Design a robot's elbow housing. It turns on a reducer and carries the forearm and four motors. Datum: elbow axis along y; x rearward, z up; mm.

- Reducer: face y −130, pilot 250, 16 M12 on 274.
- Elbow motor: face y −20, pilot 114.3, four M12 on 200.
- Forearm: axis z 225, face x −231, pilot 140, 12 M12 on 210.
- Wrist motors: pilot 95, four M8 on 115. Two at y ±54.5, z 309, face x −113; one at y 0, z 183, face x −82.
- Their pinions, 84, 84 and 46 across, drive gears of 124, 124 and 46 on the forearm's axis, in grease.
- Stop post: 44 across, at x −174, z 140, face y −118.
- Cables: clamped on a face at y 150 by two M6 at x 123, z 26 and 43. They part on the outside of a plate on the +y side, below the gears.

The lower arm sweeps everything beyond y −126 from 196 mm off the elbow axis outward. Peak torque 10,000 N m. IP54. 1,000 a year.

Bolted faces in four directions, a sealed gear room and a hollow neck make one cored sand casting. Ductile iron carries the 10,000 N m and the many threads.

A drum round the elbow axis takes the reducer and, on its far side, the elbow motor. A neck joins it to a round gear case on the forearm's axis, with a block behind for the wrist motors. On the arm's side everything outside the drum stops at y −124 or short of it.

Gear centres can't depend on a core's position. The two larger pinions' pockets, 92 mm across, are milled from the motors' faces and leave 4 mm round the teeth. The small gear's 50 mm pocket is milled from the forearm's side. Two of the upper motors' screw holes, at y ±14, z 268, break through into the grease, so their screws are set in threadlocker, which seals them.

At the forearm's face the worst screw is pulled by 4 × 10,000 / (12 × 0.21) = 16 kN, which M12 with 20 mm in the thread bears easily. The stop post sits 223 mm out and takes 45 kN, so its seat is 36.5 deep: 28 MPa on the iron on average, and several times that at the mouth. The neck's hollow opens on a milled face at y 80. A plate closes it, and the cables part on the plate's outside.

CAD program (CadQuery, mm):

```python
"""Elbow housing."""

import math
import cadquery as cq


class Cut:
    """A machined feature. Its spots are (y, z), (x, z) or (x, y) on a face that looks along X, Y or Z."""

    def __init__(self, kind, name, way, level, spots, size, depth=0, over=0, fine=0):
        self.kind = kind  # face, pad, seat, sink, ream or tap
        self.name = name
        self.way = way  # where the face looks
        self.level = level  # where the face lies on that axis
        self.spots = spots
        self.size = size  # diameter; length and width of a pad
        self.depth = depth
        self.over = over  # metal that stands over the face
        self.fine = fine  # a thread's pitch, if it isn't the coarse one

    @property
    def pitch(self):
        return self.fine or PITCH[self.size]


class Motor:
    def __init__(self, pilot, circle):
        self.pilot = pilot
        self.circle = circle


def polar(radius, angle, centre=(0, 0)):
    return centre[0] + radius * math.cos(math.radians(angle)), centre[1] + radius * math.sin(math.radians(angle))


def ring(circle, count, start=0, centre=(0, 0)):
    return [polar(circle / 2, start + k * 360 / count, centre) for k in range(count)]


def four(u, v, centre=(0, 0)):
    return [(centre[0] + a * u, centre[1] + b * v) for a, b in ((1, 1), (-1, 1), (-1, -1), (1, -1))]


def oblong(u0, u1, v0, v1, radius=0):
    return [(u0, v0, radius), (u1, v0, radius), (u1, v1, radius), (u0, v1, radius)]


ELBOW_UP = 225
DRAFT = 1.5
STOCK = 4
LEAD_IN = 0.5
DRILL_POINT = 140
SLIP = 0.04
CENTRE = [(0, 0)]
PITCH = {3: 0.5, 4: 0.7, 5: 0.8, 6: 1, 8: 1.25, 10: 1.5, 12: 1.75, 16: 2, 24: 3}
GAUGE_PIN = 6  # the mastering gauge's pin
DOWEL = (8, 18)
PLUG_THREAD = 10
PLUG_PITCH = 1
MAIN_MOTOR = Motor(114.3, 200)
WRIST_MOTOR = Motor(95, 115)
J3_CASE = ring(274, 16, 11.25)
J4_CASE = ring(210, 12, 15)
J3_DOWEL, J4_DOWEL = ((math.hypot(*bolts[0]), 0) for bolts in (J3_CASE, J4_CASE))
STOP_POST = (44 - SLIP, 36)


def dowel(way, level, at):
    return Cut("ream", "dowel", way, level, [at], DOWEL[0], DOWEL[1] / 2)


def grease_port(name, way, level, spots, depth):
    return Cut("tap", name, way, level, spots, PLUG_THREAD, depth, fine=PLUG_PITCH)


def zero_mark(way, level, at, depth=7):
    """Each axis has one on both its links; at the axis' zero the mastering gauge's two pins enter them"""
    return Cut("ream", "zero mark", way, level, [at], GAUGE_PIN, depth)


def post_seat(way, level, at, face):
    """For a stop post, in a boss that looks along a negative axis."""
    d, deep = STOP_POST[0] + SLIP, STOP_POST[1] + 0.5
    return [
        Cut("seat", "stop post face", way, level, [at], face, over=STOCK),
        Cut("seat", "stop post seat", way, level, [at], d, deep),
        Cut("tap", "stop screw", way, level + deep, [at], 12, 28),
    ]


PORT_FEET, PORT_PAD = (46, 63), (37, 72, 11)  # behind the cables: the cable clamp's two screws; where its pad begins and ends, and half its width
J3_ZERO = 171  # the marks' distance from the axis
CASE_FRONT, CASE_REAR, CASE_LOW_REAR, DRUM_FACE, J3_MOTOR_FACE, NECK_NEAR, NECK_FAR = -231, -113, -82, -130, -20, -106, 80
FOREARM_AXIS = (0, ELBOW_UP)
J4_MOTOR_AT, J5_MOTOR_AT, J6_MOTOR_AT = polar(100, 123, FOREARM_AXIS), polar(100, 57, FOREARM_AXIS), polar(42, 270, FOREARM_AXIS)
GEAR_CASE = [(0, CASE_FRONT - 1), (124, CASE_FRONT - 1), (124, -150, 40), (88, -120, 16), (0, -117)]
GEAR_ROOM = [(0, -290), (66, -290), (66, -212), (92, -208, 8), (92, -160, 20), (68, -129), (0, -129)]
WHEEL_BOSS, WHEEL_ROOM = [(0, -125), (31, -125), (31, -93, 4), (0, -92)], [(0, -135), (23, -135), (23, -102), (0, -102)]
PINION_POCKET, WHEEL_POCKET = (92, 68), (50, 29)  # milled from the faces that centre the gears
MOTOR_BLOCK, MOTOR_BLOCK_HALF, LOW_BLOCK, LOW_BLOCK_HALF = oblong(-230, -107, 252, 367, 8), 114, oblong(-190, -77, 127, 238, 8), 53
CASE_PANEL, CASE_STEP, CASE_BOSS, CASE_BOSS_FACE = oblong(-221, -155, 282, 349, 5), oblong(-134, -95, 240, 380), (-174, 140), -118
ELBOW_DRUM = [(0, DRUM_FACE - STOCK), (161, DRUM_FACE - STOCK), (163.5, -56, 12), (0, -56)]
DRUM_ROOM = [(0, -170), (121, -170), (121, -114), (128, -110), (128, -73, 4), (53, -73), (53, 20), (0, 20)]
ELBOW_NECK = [(-226, 200, 10), (-226, 106, 16), (-250, 80, 16), (-254, 12, 14), (-110, -112, 10), (-102, 200, 10)]
NECK_STEP, NECK_STEP_FACE = [(-262, 71), (-140, 37), (-90, -125), (-262, -10)], -102
NECK_ROOM = [(-213, 108, 12), (-233, 72, 14), (-236, 20, 14), (-142, -60, 10), (-142, 30, 40), (-120, 85, 30), (-120, 108, 12)]
ELBOW_LUGS = [[(110, 108, 5), (208, 108, 5), (208, 78, 5), (130, 54, 5)], [(130, -60, 5), (157, -72, 5), (139, -106, 5), (112, -92, 5)]]
JUNCTION_SCREWS = [(-121, 30), (-243, 30), (-114, 100), (-117, -50)]
CASE_GREASE = (-150, 310)
ELBOW_CLAMP_AT, ELBOW_CLAMP_FACE = (123, -20), 150  # a post holds the cables out, so that their loop passes over the elbow motor's end
ELBOW_CUTS = [
    Cut("seat", "reducer face", "-Y", DRUM_FACE, CENTRE, 330, over=STOCK + 1),
    Cut("seat", "reducer pilot", "-Y", DRUM_FACE, CENTRE, 250, 21),
    Cut("tap", "reducer bolts", "-Y", DRUM_FACE, J3_CASE, 12, 25),
    dowel("-Y", DRUM_FACE, J3_DOWEL),
    zero_mark("-Y", NECK_STEP_FACE, (-J3_ZERO, 0)),
    *post_seat("-Y", CASE_BOSS_FACE, CASE_BOSS, 62),
    Cut("pad", "J3 motor face", "+Y", J3_MOTOR_FACE, CENTRE, (194, 194), over=STOCK),
    Cut("seat", "J3 motor pilot", "+Y", J3_MOTOR_FACE, CENTRE, MAIN_MOTOR.pilot, 8),
    Cut("tap", "J3 motor bolts", "+Y", J3_MOTOR_FACE, ring(MAIN_MOTOR.circle, 4, 45), 12, 21),
    Cut("pad", "junction plate face", "+Y", NECK_FAR, [(-180, -10)], (200, 280), over=3),
    Cut("tap", "junction plate screws", "+Y", NECK_FAR, JUNCTION_SCREWS, 5, 11),
    Cut("pad", "clamp pad", "+Y", ELBOW_CLAMP_FACE, [polar(sum(PORT_FEET) / 2, 90, ELBOW_CLAMP_AT)], (36, 50), over=3),
    Cut("tap", "clamp feet", "+Y", ELBOW_CLAMP_FACE, [polar(back, 90, ELBOW_CLAMP_AT) for back in PORT_FEET], 6, 12),
    grease_port("gear case grease inlet", "+Y", MOTOR_BLOCK_HALF, [CASE_GREASE], 22),
    grease_port("gear case grease outlet", "+Y", GEAR_CASE[1][0], [(-185, ELBOW_UP)], 36),
    grease_port("J3 grease inlet", "+Y", ELBOW_DRUM[2][1], [(0, -112)], 21),
    Cut("seat", "forearm face", "-X", CASE_FRONT, [FOREARM_AXIS], 252, over=6),
    Cut("seat", "forearm pilot", "-X", CASE_FRONT, [FOREARM_AXIS], 140, 22),
    Cut("sink", "J6 wheel pocket", "-X", GEAR_ROOM[-1][1], [FOREARM_AXIS], *WHEEL_POCKET),
    Cut("tap", "forearm bolts", "-X", CASE_FRONT, ring(210, 12, 15, FOREARM_AXIS), 12, 24),
    dowel("-X", CASE_FRONT, polar(J4_DOWEL[0], 90, FOREARM_AXIS)),
    Cut("pad", "upper motor face", "+X", CASE_REAR, [(0, 325)], (310, 136), over=6),
    Cut("face", "lower motor face", "+X", CASE_LOW_REAR, [J6_MOTOR_AT], (107, 113), over=5),
    *[cut for level, at in ((CASE_REAR, J4_MOTOR_AT), (CASE_REAR, J5_MOTOR_AT), (CASE_LOW_REAR, J6_MOTOR_AT)) for cut in (
        Cut("seat", "wrist motor pilot", "+X", level, [at], WRIST_MOTOR.pilot, 8),
        Cut("tap", "wrist motor bolts", "+X", level, ring(WRIST_MOTOR.circle, 4, 45, at), 8, 15))],
    Cut("sink", "pinion pockets", "+X", CASE_REAR - 8, [J4_MOTOR_AT, J5_MOTOR_AT], *PINION_POCKET),
    Cut("tap", "equipment holes", "+Z", 365, [(-212, y) for y in (-85, -55, 55, 85)], 10, 15, over=2),
]
WAYS = {"+X": (1, 0, 0), "-X": (-1, 0, 0), "+Y": (0, 1, 0), "-Y": (0, -1, 0), "+Z": (0, 0, 1)}


def facing(way, level, at=(0, 0)):
    """The place on a face whose z looks that way."""
    origin = {"X": (level, *at), "Y": (at[0], level, at[1]), "Z": (*at, level)}[way[1]]
    return cq.Location(cq.Plane(origin, WAYS["+Z" if way[1] == "X" else "+X"], WAYS[way]))


def outline(corners, y=0):
    """A wire in XZ through the corners (u, v), or (u, v, radius) where they are rounded; a radius shrinks to the room it has."""
    points = [cq.Vector(*corner[:2]) for corner in corners]
    sides = [b - a for a, b in zip(points, points[1:] + points[:1])]
    bends = [sides[k - 1].getAngle(side) for k, side in enumerate(sides)]
    wanted = [sum(corner[2:]) * math.tan(bend / 2) for corner, bend in zip(corners, bends)]
    room = [(side.Length - 0.4) / (a + b) if a + b else 1 for side, a, b in zip(sides, wanted, wanted[1:] + wanted[:1])]
    backs = [back * min(1, room[k - 1], room[k]) for k, back in enumerate(wanted)]
    ends = [(point - sides[k - 1].normalized() * backs[k], point + sides[k].normalized() * backs[k]) for k, point in enumerate(points)]
    wire = cq.Workplane("XZ", origin=(0, y, 0)).moveTo(ends[-1][1].x, ends[-1][1].y)
    for back, (start, end) in zip(backs, ends):
        wire = wire.lineTo(start.x, start.y)
        if back:
            wire = wire.tangentArcPoint((end.x, end.y), relative=False)
    return wire.close()


def block(corners, start, end, edge=0, draft=DRAFT):
    """An outline drawn along Y. It narrows by the draft, and its far edge is rounded."""
    part = outline(corners, start).extrude(start - end, taper=draft)
    if edge:
        part = part.faces(">Y" if end > start else "<Y").edges().fillet(edge)
    return part


def parted(corners, low, parting, high, edge=0):
    """A block with draft both ways from its parting."""
    return block(corners, parting, low, edge).union(block(corners, parting, high, edge))


def turned(corners):
    return outline(corners).revolve(360, (0, 0), (0, 1)).val()


def spun(axis, corners, at=(0, 0)):
    """A profile (radius, place along the axis) turned about an axis through at."""
    return cq.Workplane(obj=turned(corners).moved(facing("+" + axis, 0, at)))


def boss(axis, at, radius, start, end):
    return spun(axis, [(0, start), (radius, start), (radius - abs(end - start) * math.tan(math.radians(DRAFT)), end), (0, end)], at)


def drilled(d, depth):
    return [(d / 2, -depth), (0, -depth - d / 2 / math.tan(math.radians(DRILL_POINT / 2)))]


def swept(cut):
    """What the tools take away at one spot of a cut, under z = 0."""
    kind, size, depth, top = cut.kind, cut.size, cut.depth, cut.over + 0.01
    if isinstance(size, tuple):
        length, width = size[::-1] if cut.way[1] == "X" else size
        return cq.Workplane("XY").rect(length, width).extrude(top).edges("|Z").fillet({"pad": 10, "face": 1}[kind]).val()
    r = size / 2
    if kind == "tap":
        core = size - cut.pitch
        wall = [(r, top), (r, -depth), (core / 2, -depth), *drilled(core, depth + 2 * cut.pitch)]
    elif kind == "ream":
        wall = [(r, top), *drilled(size, depth)]
    elif kind == "seat" and depth > 2:
        wall = [(r + LEAD_IN, top), (r + LEAD_IN, 0), (r, -LEAD_IN), (r, -depth), (0, -depth)]
    else:
        wall = [(r, top), (r, -depth), (0, -depth)]
    return turned([(0, top), *wall])


def machine(body, cuts):
    """Takes the cuts from the body, one by one."""
    for cut in cuts:
        tool = swept(cut)
        body = body.cut(cq.Workplane("XY").newObject([tool.moved(facing(cut.way, cut.level, at)) for at in cut.spots]))
    return body


def elbow_skin():
    skin = spun("X", GEAR_CASE, FOREARM_AXIS).union(spun("X", WHEEL_BOSS, FOREARM_AXIS))
    skin = skin.union(parted(MOTOR_BLOCK, -MOTOR_BLOCK_HALF, 0, MOTOR_BLOCK_HALF, 4))
    skin = skin.cut(block(CASE_PANEL, -MOTOR_BLOCK_HALF - 1, -MOTOR_BLOCK_HALF + 4, 2))
    for side in (1, -1):
        skin = skin.cut(block(CASE_STEP, side * (MOTOR_BLOCK_HALF + 1), side * (MOTOR_BLOCK_HALF - 3)))
    skin = skin.union(parted(LOW_BLOCK, -LOW_BLOCK_HALF, 0, LOW_BLOCK_HALF, 4))
    skin = skin.union(parted(ELBOW_NECK, NECK_NEAR, 0, NECK_FAR + 3, 3))
    skin = skin.cut(block(NECK_STEP, NECK_NEAR - 1, NECK_STEP_FACE))
    skin = skin.union(spun("Y", ELBOW_DRUM))
    skin = skin.union(block([(*at, 20) for at in four(93, 93)], -60, J3_MOTOR_FACE + STOCK))
    for corners in ELBOW_LUGS:
        skin = skin.union(parted(corners, -122, -100, -84, 3))
    skin = skin.union(boss("Y", CASE_BOSS, 28, -90, CASE_BOSS_FACE - STOCK))
    (x, z), (start, end, half) = ELBOW_CLAMP_AT, PORT_PAD
    return skin.union(parted(oblong(x - half - 4, x + half + 4, z + start - 4, z + end + 4, 9), -70, 0, ELBOW_CLAMP_FACE + 3))


def elbow_rooms():
    gears = spun("X", GEAR_ROOM, FOREARM_AXIS).union(spun("X", WHEEL_ROOM, FOREARM_AXIS))
    for at, start in ((J4_MOTOR_AT, -192), (J5_MOTOR_AT, -192), (J6_MOTOR_AT, -170)):
        gears = gears.union(spun("X", [(0, start), (44, start, 6), (44, -40), (0, -40)], at))
    return [gears, spun("Y", DRUM_ROOM), block(NECK_ROOM, NECK_FAR + 40, NECK_NEAR + 16, 4, draft=0)]


def make_elbow_housing():
    housing = elbow_skin()
    for room in elbow_rooms():
        housing = housing.cut(room)
    return machine(housing, ELBOW_CUTS)


result = make_elbow_housing()
```
